A laser cutter's controllers, drivers and supplies, 7.6 kg, are wired on the bench on one plate, which then goes in through a side opening, 1450 x 265 clear between its door stops. It hangs on six M6 studs, at 0 and ±460 along and ±117.5 up from the middle pair's centre, nearly the opening's centre. Cased units measure 320 x 190, 215 x 115, 180 x 110, 145 x 100, 129 x 97 and 70 x 50, with two M4 screws each, diagonally opposite, 6 outside the ends and 10 in from the long edges. Three upright units, 34 x 100, have theirs 6 above and below. A rail 220 long has M4 screws 200 apart, and a circuit board six M3 standoffs, 65 by 74 apart. The plate must earth and cool them. Make 300 a year.

The opening limits the plate to less than 1450 x 265. At 1400 x 255 it passes with 50 and 10 to spare, and the units fit in two rows, with the largest at one end.

I choose 5 mm aluminium 5052. It spreads the supplies' heat, and an M4 thread cut straight into it holds on seven turns. That makes 20 tapped holes and no loose nuts behind a plate that nobody can reach once it hangs. The plate itself weighs 4.8 kg.

Six holes of 8 give the M6 studs 1 mm all round, since studs welded to posts don't land exactly. Six holes of 4.2 take clinched standoffs for the circuit board.

It is laser cut, then drilled and tapped. The surface stays bare, because paint or anodising would insulate the cases that it has to earth.

The model, in OpenSCAD:

```openscad
// Electrics plate.

$fn = 96;

DEPTH = 1760;
MIDDLE = DEPTH / 2;
POST_YS = [76, 420, MIDDLE, 1340, 1684];
CLINCH_M3 = 4.2;
PLATE = 5;
PLATE_Y = [190, 1590];
PLATE_Z = [455, 710];
PLATE_STUDS = [for (i = [1:3], z = [465, 700]) [POST_YS[i], z]];
UNITS = [  // size along y and z, height off the plate; where the copies sit
    ["Motion controller", [180, 110, 35], [[295, 640]]],
    ["Height controller", [145, 100, 35], [[295, 515]]],
    ["Stepper driver", [34, 100, 75], [[480, 642], [535, 642]]],
    ["Z driver", [34, 100, 75], [[590, 642]]],
    ["Motor supply", [215, 115, 50], [[740, 640]]],
    ["Control supply", [129, 97, 30], [[740, 515]]],
    ["Mains filter", [70, 50, 35], [[1130, 505]]],
    ["Laser supply", [320, 190, 95], [[1400, 582]]],
];
DIN_AT = [1030, 640];
DIN_SCREWS = 200;
BOARD_AT = [540, 510];
BOARD_HOLES = [130, 74];
BOARD_SCREWS = [for (k = [-1, 0, 1], s = [-1, 1]) [k * BOARD_HOLES[0] / 2, s * BOARD_HOLES[1] / 2]];
STANDOFFS = [for (p = BOARD_SCREWS) BOARD_AT + p];
SIDES = [-1, 1];
eps = 1;

module span(u, v, r = 0) {
    offset(r = r) offset(delta = -r)
        translate([u[0], v[0]]) square([u[1] - u[0], v[1] - v[0]]);
}

module discs(d, points) {
    for (p = points) translate(p) circle(d = d);
}

module pierce() {
    translate([0, 0, -eps]) linear_extrude(PLATE + 2 * eps) children();
}

// Upright units have an ear above and below, the others at both ends.
function ear_holes(size, at) =
    size[0] < size[1]
        ? [for (s = SIDES) at + [0, s * (size[1] / 2 + 6)]]
        : [for (s = SIDES) at + s * [size[0] / 2 + 6, size[1] / 2 - 10]];

// Sketched in the cabinet's y (along the plate, from the cabinet's front) and z (up from the floor), which are the model's x and y.
//
// The brief's datum, the centre of the middle pair of studs, lies at (880, 582.5); the face toward the posts is at 0.
module electrics_plate() {
    difference() {
        linear_extrude(PLATE) span(PLATE_Y, PLATE_Z, 5);
        pierce() discs(8, PLATE_STUDS);
        pierce() {
            for (unit = UNITS, at = unit[2]) discs(4, ear_holes(unit[1], at));
            discs(4, [for (s = SIDES) DIN_AT + [s * DIN_SCREWS / 2, 0]]);
        }
        pierce() discs(CLINCH_M3, STANDOFFS);
    }
}

electrics_plate();
```
